Design the back cover for the inner half of a prosthetic little finger; 150 are needed a year. x runs from the knuckle's hinge to the middle joint's hinge at x 30, z to the back.

- Two flexible joint strips, 14.6 wide, top z 0.6, lie at x 0 to 11 and 19.5 to 30. Each carries 20 N and must stay in its seat.
- Spring cheeks, 5.8 wide, stand through them: x 3.6 to 12.3, top z 7.7, and x 18.7 to 26.4, top z 5.6. Springs 2.9 across leave at both ends.
- Boss at x 15, 4.6 across, top z 6.5, bored for a 2 × 10 screw.
- The finger is 16 wide at the knuckle, 15.6 at the middle joint.
- The open finger rests against a palm face that leans 18° forward from the knuckle's hinge, under 10 N mm.
- The next cover's hood enters at x 30: 6.6 to each side, 8 high, reaching 22° back. It is fitted first.

One screw has to hold the cover, keep two strips seated and stop the part from turning. The strips settle the inside. Two soles, 1.4 thick, run along the cover's lower edges and press on both strips. They end 0.2 from the cheeks on each side, so the cheeks keep the cover straight and the screw only pulls it down.

The soles stop 3.2 short of the middle joint, so the cover can pass the hood that is already there. The tunnel above them ends about 0.2 larger than the hood.

The rear face leans 18° to lie flat on the palm's stop, which spreads the contact along the rim. The back falls from 12 high near the knuckle to 9.2, with a wall of 1 to 1.3 at the top and sides and up to 1.8 at the rounded shoulders between them. A post above the boss takes the countersunk screw.

I print it in PETG, standing on its front end, so that no support marks the face that shows.

CAD program (FreeCAD, mm):

```python
"""Little finger near cover."""

import math
import FreeCAD as App
import Part
from FreeCAD import Vector

PLAY = 0.2  # between printed pieces
FAR_OUT = 60  # how far a cutter reaches past its work
LONG_SCREW = (2, 10)
HEAD_RATIO = 1.9
NEAR, HIGH, LOW, DEEP = 30, 12, 9.2, 11.2
ROOT_HALF = 8
MID_HALF = 7.8
BACKSTOP_LEAN = 18
SEAM = 0.05
LIGAMENT = 1.2
FACE = LIGAMENT / 2
FINGER_WALL = 1
BOSS_D = 4.6
NEAR_BOSS_Z = 6.5
CHEEK_WIDTH = 5.8
SOLE_Y, SOLE_THICK = CHEEK_WIDTH / 2 + PLAY, 1.4  # the covers' soles lie on the ligaments, up to the cheeks
SOLE_SHORT = 3.2  # they end so far short of the mid hinge, to pass the hood on the way in


def spline(points, start, end):
    """A cubic spline through the points at parameters 0, 1, 2..., with the given end derivatives."""
    last = len(points) - 1
    factors, values = [0], [start]
    for i in range(1, last):
        f = 1 / (4 - factors[-1])
        values.append(((points[i + 1] - points[i - 1]) * 3 - values[-1]) * f)
        factors.append(f)
    slopes = [end]
    for f, v in zip(reversed(factors), reversed(values)):
        slopes.append(v - slopes[-1] * f)
    slopes.reverse()
    poles = [points[0], points[0] + start * (1 / 3)]
    for i in range(1, last):
        poles.append((points[i] + slopes[i] * (1 / 3)) * 2 - (points[i + 1] - slopes[i + 1] * (1 / 3)))
    poles += [points[-1] - end * (1 / 3), points[-1]]
    curve = Part.BSplineCurve()
    curve.buildFromPolesMultsKnots(poles, [4] + [1] * (last - 1) + [4], [float(k) for k in range(last + 1)], False, 3)
    return curve.toShape()


def section(x, y0, y1, z0, z1, n, mid):
    """The outline across X at x: y0 to y1 wide at height mid, z0 to z1 high. n, above and below: 2 an ellipse, 4 nearly square."""
    y, half, edges = (y0 + y1) / 2, (y1 - y0) / 2, []
    for high, power in zip((z1 - mid, z0 - mid), n):
        turns = [k * math.pi / 400 for k in range(401)]
        rise = [abs(math.sin(t)) ** (2 / power) if 0 < k < 400 else 0 for k, t in enumerate(turns)]
        fine = [Vector(x, y + half * math.copysign(abs(math.cos(t)) ** (2 / power), math.cos(t)), mid + high * r) for t, r in zip(turns, rise)]
        run = [0]
        for a, b in zip(fine, fine[1:]):
            run.append(run[-1] + (b - a).Length)
        points = [fine[0]]
        for k in range(1, 12):
            s = run[-1] * k / 12
            i = sum(r <= s for r in run) - 1
            points.append(fine[i] + (fine[i + 1] - fine[i]) * ((s - run[i]) / (run[i + 1] - run[i])))
        points.append(fine[-1])
        speed = math.copysign(run[-1] / 12, high)
        edges.append(spline(points, Vector(0, 0, speed), Vector(0, 0, -speed)))
    return Part.Wire(edges)


def even(rows, count):
    """Rows at even steps, on curves that pass through the given ones and never overshoot them."""
    flat = [(*r[:5], *r[5], r[6]) for r in rows]
    steps = [math.hypot(b[0] - a[0], max(abs(v - u) for u, v in zip(a[1:5], b[1:5]))) for a, b in zip(flat, flat[1:])]
    rates = [[(v - u) / h for u, v in zip(a, b)] for a, b, h in zip(flat, flat[1:], steps)]
    slopes = [rates[0], *([2 * p * q / (p + q) if p * q > 0 else 0 for p, q in zip(a, b)] for a, b in zip(rates, rates[1:])), rates[-1]]
    out = []
    for i in range(count):
        s, k = i * sum(steps) / (count - 1), 0
        while k < len(steps) - 1 and s > steps[k]:
            s, k = s - steps[k], k + 1
        t, h = s / steps[k], steps[k]
        r = [(1 + 2 * t) * (1 - t) ** 2 * a + t * (1 - t) ** 2 * h * p + t * t * (3 - 2 * t) * b + t * t * (t - 1) * h * q for a, b, p, q in zip(flat[k], flat[k + 1], slopes[k], slopes[k + 1])]
        out.append((*r[:5], (r[5], r[6]), r[7]))
    return out


def body(rows, count=12):
    """A smooth solid along X through the rows."""
    return Part.makeLoft([section(*r) for r in even(rows, count)], True, False, False, 8)


def value_at(table, x, column=1):
    """The table's value at x, on the straight line between its two nearest rows."""
    rows = sorted(table)
    k = min(max(sum(r[0] <= x for r in rows), 1), len(rows) - 1)
    a, b = rows[k - 1], rows[k]
    return a[column] + (b[column] - a[column]) * (x - a[0]) / (b[0] - a[0])


def block(x0, x1, y0, y1, z0, z1):
    corner = Vector(min(x0, x1), min(y0, y1), min(z0, z1))
    return Part.makeBox(abs(x1 - x0), abs(y1 - y0), abs(z1 - z0), corner)


def post(x, y, z0, z1, d):
    return Part.makeCylinder(d / 2, z1 - z0, Vector(x, y, z0))


def side_cut(points, half=FAR_OUT):
    """A profile in X and Z, drawn out to both sides."""
    corners = [Vector(x, -half, z) for x, z in points]
    return Part.Face(Part.makePolygon(corners + corners[:1])).extrude(Vector(0, 2 * half, 0))


def screw_seat(d, depth, above=2):
    """The hole for a countersunk screw whose head's top lies at z = 0."""
    head, shank = HEAD_RATIO * d / 2 + 0.1, d / 2 + 0.15
    neck = shank - head - 0.1
    top = Part.makeCylinder(head, above + 0.1, Vector(0, 0, -0.1))
    cone = Part.makeCone(shank, head, head - shank, Vector(0, 0, neck))
    hole = Part.makeCylinder(shank, depth + neck, Vector(0, 0, -depth))
    return top.multiFuse([cone, hole])


def near_back(x):
    return value_at([(4.5, HIGH), (NEAR, LOW)], x)


def near_skin():
    rows = [(-1, 7), (11, DEEP - 1.3), (NEAR / 2, DEEP), (NEAR - 11, DEEP - 1.3), (NEAR + 1, 7)]
    half = lambda x: value_at([(0, ROOT_HALF), (NEAR, MID_HALF)], x)
    return body([(x, -half(x), half(x), -deep, near_back(x), (2.4, 2.6), 0) for x, deep in rows])


def tunnel(x0, half0, high0, x1, half1, high1):
    """The room inside a finger's cover."""
    wires = []
    for x, half, high in ((x0, half0, high0), (x1, half1, high1)):
        ellipse = Part.Ellipse(Vector(x, 0, high), Vector(x, half, 0), Vector(x, 0, 0))
        wires.append(Part.Wire(ellipse.toShape()))
    return Part.makeLoft(wires, True, True)


lean, end = (20 - FACE) * math.tan(math.radians(BACKSTOP_LEAN)), NEAR + 1

room = tunnel(-1, ROOT_HALF - FINGER_WALL - 0.3, near_back(-1) - FINGER_WALL - 0.2, end, MID_HALF - FINGER_WALL, near_back(end) - FINGER_WALL)
room = room.cut(post(NEAR / 2, 0, NEAR_BOSS_Z + PLAY, 20, BOSS_D + 0.6))
for side in (-1, 1):  # soles that hold both ligaments in their grooves; the cheeks between them keep the cover from turning
    room = room.cut(block(-2, NEAR - SOLE_SHORT, side * SOLE_Y, side * 20, -20, FACE + SOLE_THICK))

cover = near_skin()
cover = cover.common(side_cut([(SEAM, FACE), (NEAR - SEAM, FACE), (NEAR - SEAM, 20), (SEAM + lean, 20)]))
cover = cover.cut(room)
near_screw = Vector(NEAR / 2, 0, near_back(NEAR / 2) - 0.4)
cover = cover.cut(screw_seat(LONG_SCREW[0], 10).translated(near_screw))

result = cover
Part.show(result)
```
